- Closes the top of a small drone's battery pack and keeps fingers off the cell.
- Datum: the joint with the tray, at the middle of the pack's front edge; y toward the tail, z up.
- Tray: 20.4 × 65.3 mm outside. Four locating tabs, 1.5 mm high, stand just inside walls that are 18.4 mm apart.
- Cell: top at z 4.8, 11 mm thick in all. It may swell by a tenth.
- Charge board: 18 mm wide, 1 mm thick, y 4.8 to 5.8, reaching up to z 5.9, to be held upright.
- Blade socket on that board: 8.4 × 4.2 mm, centred at z 2.8, reached from the front.
- The aircraft's bay leaves 7.1 mm above the joint.
- No ultrasonic welder; 100,000 a year.

Height is the tight dimension. The lid is 7.0 mm high with a 1.0 mm roof, so its inside lies at 6.0 mm. That leaves 1.2 mm over the cell, and a tenth of 11 mm needs 1.1 mm.

It is injection moulded in ABS, which can be cemented to the tray without a welder. The walls are 1.0 mm with half a degree of draft, and the outer edges are rounded to 1.7 mm.

Two pairs of ribs inside leave a 1.2 mm slot for the charge board. They stop 2 mm short of the joint. A notch in the front wall, 9.2 mm wide and 5.2 mm high, clears the blade socket. It is open at the joint, so the lid goes straight down over the socket and the mould needs no slide.

The model, in CadQuery:

```python
"""Battery lid, placed as in the aircraft: the brief's datum lies at x = 0, y = -19.1, z = 10.9."""

import math
import cadquery as cq

DRAFT = 1.0
PACK_HALF, PACK_FRONT, PACK_END, PACK_WALL = 10.2, -19.1, 46.2, 1.0
PACK_SPLIT = 10.9
PACK_TOP = 17.9
CHARGER_Y = -13.3
CHARGER_T = 1.0
CONTACT_Z = 13.7


def block(x0, x1, y0, y1, z0, z1, taper):
    """A rib, pad or pocket of these sizes at z0 that narrows toward z1."""
    inset = abs(z1 - z0) * math.tan(math.radians(taper))
    return (
        cq.Workplane("XY", origin=((x0 + x1) / 2, (y0 + y1) / 2, z0))
        .rect(x1 - x0, y1 - y0)
        .workplane(offset=z1 - z0)
        .rect(x1 - x0 - 2 * inset, y1 - y0 - 2 * inset)
        .loft(ruled=True)
    )


def pack_half(rim_to, wall=0.0):
    """The case from its split up to rim_to; with a wall, its hollow."""
    return (
        block(wall - PACK_HALF, PACK_HALF - wall, PACK_FRONT + wall, PACK_END - wall, PACK_SPLIT - wall, rim_to - wall, 0.5)
        .edges("not <Z")
        .fillet(1.7 - wall)
    )


def pack_window():
    """The notch in the lid's front wall for the blade socket."""
    return block(-4.6, 4.6, PACK_FRONT - 1, PACK_FRONT + 2, PACK_SPLIT, CONTACT_Z + 2.4, DRAFT)


def pack_case(rim_to):
    """A half of the case, with the slots for the charge board."""
    case = pack_half(rim_to).cut(pack_half(rim_to, PACK_WALL))
    for y in (CHARGER_Y - CHARGER_T - 1.1, CHARGER_Y + 0.1):
        rib = block(PACK_HALF - 1.9, PACK_HALF, y, y + 1, rim_to, PACK_SPLIT + 2, 0.5)
        rib = rib.intersect(pack_half(rim_to, PACK_WALL / 2))
        case = case.union(rib).union(rib.mirror("YZ"))
    return case


def make_battery_lid():
    return pack_case(PACK_TOP).cut(pack_window())


result = make_battery_lid()
```
